- Holds a CR2032 cell on a circuit board and connects its plus side. The owner slides the cell in by hand.
- Datum: the cell's axis, on the board's face. The cell is 20 mm across and 2.9 to 3.2 mm thick, minus side on the board; its can wall spans 0.4 to 3.2 mm from the board. It enters from +y.
- Board: 1 mm thick, with two slots of 1.7 x 0.7 mm at (±8.0, -6.25), set square to the radius. Solder area beyond y = -10.
- Case: its floor is 4.3 mm from the board, with a 7 x 3 mm pocket 0.3 mm deeper at (0, 1). Ribs stand 10.7 mm from the axis, at the -y side and 102° round from there each way; they end 1.2 mm from the board. Two more, 12 mm long in y at x = ±6, end 3.4 mm from the board and catch the cell in a drop.
- At least 1 N on the plus face with any cell.
- Must show which way up the cell goes, and stay on the board in 1 m drops.
- 500,000 a year.

The clip has to be spring, conductor and solder part in one, so it is 0.3 mm phosphor bronze, made in a progressive die and tinned.

A band round the cell touches only the can's wall, 1.35 to 2.65 mm from the board. Its arms close just behind the widest part, drawn 0.3 mm into the cell, and flare to let it in.

A finger tapering from 6 to 3 mm presses the plus face. On a 3.2 mm cell it sits at a slope of 3°. Bent only that far it would press with nothing, and stand 0.3 mm clear of a 2.9 mm cell, so it would miss the 1 N. It is therefore bent 4.5° further, to 7.5°, and drawn so, unloaded; that is 0.75 mm at the crest. At an estimated 3 N/mm that gives 2.2 N on a 3.2 mm cell and 1.3 N on a 2.9 mm one. On a 3.2 mm cell its turned-up tip dips into the pocket. Springback can eat that preload, so first clips must be measured.

A pierced plus marks the finger, though it doesn't stop a cell going in upside down. The band and finger then short that cell, can to minus cap: it warms and runs flat, and must come out at once. Two shouldered legs and a 2.3 mm foot are soldered to the board. Inside bends are 0.9 mm.

The part in OpenSCAD (millimetres):

```openscad
// Cell clip. Its origin is the middle of the cell's minus face; z points into the board, so the cell lies at -z.

$fn = 96;
eps = 0.01;

CELL_D = 20;
CELL_H = 3.2;
STRIP_T = 0.3;
BEND_R = 0.9;
BAND_FROM = 1.35;
BAND_TO = 2.65;
LEG_ANGLE = 52;
LEG_W = 1.2;
LEG_L = 1.2;
SHOULDER_W = 3;
FOOT_L = 2.3;
ARM_ANGLE = 102;
ARM_PINCH = 4;
ARM_PAST = 0.5;
FINGER_DEPTH = 3.7;
FINGER_SLOPE = 3;
FINGER_ROOT_W = 6;
FINGER_TIP_W = 3;
FINGER_FREE = 4.5;  // degrees; the finger is drawn unloaded, bent this much further than it sits on the cell
FLARE = 30;  // even unloaded, the finger's tip stands farther from the board than the cell
FLARE_L = 2.2;
PLUS_Y = -3;
PLUS_BAR = [1.8, 0.4];
CLIP_R = (CELL_D + STRIP_T) / 2;
BACK_HALF = CLIP_R * tan(LEG_ANGLE / 2);
ARM_HALF = CLIP_R * tan((ARM_ANGLE - LEG_ANGLE) / 2);
FINGER_L = (FINGER_DEPTH - CELL_H) / sin(FINGER_SLOPE);

// Straight runs: [length, direction]
ARM_RUNS = [
    [BACK_HALF, 0],
    [BACK_HALF + ARM_HALF, LEG_ANGLE],
    [ARM_HALF + ARM_PAST, ARM_ANGLE + ARM_PINCH],
    [FLARE_L, 90 - FLARE]
];
FINGER_RUNS = [
    [FOOT_L, 0],
    [FINGER_DEPTH, -90],
    [FINGER_L, FINGER_SLOPE + FINGER_FREE],
    [FLARE_L, FINGER_SLOPE + FINGER_FREE - FLARE]
];

// The corners of a line of straight runs.
function walk(start, runs, i = 0) =
    i == len(runs) ? [start] :
    let (length = runs[i][0], angle = runs[i][1])
    concat([start], walk(start + length * [cos(angle), sin(angle)], runs, i + 1));

// The unit vector to the left of a direction.
function left(angle) = [-sin(angle), cos(angle)];

// One side of a strip with rounded bends, offset to the left of its centre line.
function edge(points, side) =
    let (
        last = len(points) - 1,
        headings = [for (i = [0 : last - 1])
            let (run = points[i + 1] - points[i]) atan2(run.y, run.x)]
    )
    [
        points[0] + side * left(headings[0]),
        for (i = [1 : last - 1])
            let (
                from = headings[i - 1],
                turn = (headings[i] - from + 540) % 360 - 180,
                bend = radius * sign(turn),
                centre = points[i] + bend / cos(turn / 2) * left(from + turn / 2),
                steps = ceil(abs(turn) / 360 * $fn)
            )
            for (j = [0 : steps])
                centre + (side - bend) * left(from + turn * j / steps),
        points[last] + side * left(headings[last - 1])
    ];

// The outline of a strip with rounded bends, centred on a line of straight runs.
module strip(points) {
    // Out along one side of the strip and back along the other
    out = edge(points, -STRIP_T / 2);
    back = edge(points, STRIP_T / 2);
    polygon(concat(out, [for (i = [len(back) - 1 : -1 : 0]) back[i]]));
}

module slot(length, width) {
    hull()
        for (side = [-1, 1])
            translate([side * (length - width) / 2, 0])
                circle(d = width);
}

radius = BEND_R + STRIP_T / 2;
arm_line = walk([0, -CLIP_R], ARM_RUNS);
arm = [for (i = [1 : len(arm_line) - 1]) arm_line[i]];
root_y = radius - CLIP_R;
tip_y = FINGER_L - CLIP_R;

// The heel stands on a soldered foot and carries the tapered finger
module finger() {
    difference() {
        rotate([90, 0, 90])
            linear_extrude(FINGER_ROOT_W, center = true)
                strip(walk([-CLIP_R - FOOT_L, -STRIP_T / 2], FINGER_RUNS));

        translate([0, 0, -2 * FINGER_DEPTH])
            linear_extrude(2 * FINGER_DEPTH) {
                for (side = [0, 1])
                    mirror([side, 0])
                        polygon([
                            [FINGER_ROOT_W / 2, root_y],
                            [FINGER_ROOT_W / 2 + eps, root_y],
                            [FINGER_ROOT_W / 2 + eps, CLIP_R],
                            [FINGER_TIP_W / 2, CLIP_R],
                            [FINGER_TIP_W / 2, tip_y]
                        ]);

                // A plus tells which face of the cell goes under the finger; it is pierced, not coined
                for (direction = [0, 90])
                    translate([0, PLUS_Y])
                        rotate(direction)
                            slot(PLUS_BAR[0], PLUS_BAR[1]);
            }
    }
}

// Closed end and side arms, which are drawn unloaded, 0.3 into the cell
module band() {
    points = concat([for (i = [len(arm) - 1 : -1 : 0]) [-arm[i].x, arm[i].y]], arm);
    translate([0, 0, -BAND_TO])
        linear_extrude(BAND_TO - BAND_FROM)
            strip(points);
}

// Solder legs; their shoulders and the foot seat the clip on the board
module legs() {
    for (turn = [-LEG_ANGLE, LEG_ANGLE])
        rotate(turn)
            translate([0, -CLIP_R, 0])
                rotate([90, 0, 0])
                    linear_extrude(STRIP_T, center = true)
                        for (step = [[SHOULDER_W, 0], [LEG_W, LEG_L]])
                            translate([-step[0] / 2, -BAND_FROM - eps])
                                square([step[0], BAND_FROM + step[1] + eps]);
}

union() {
    finger();
    band();
    legs();
}
```
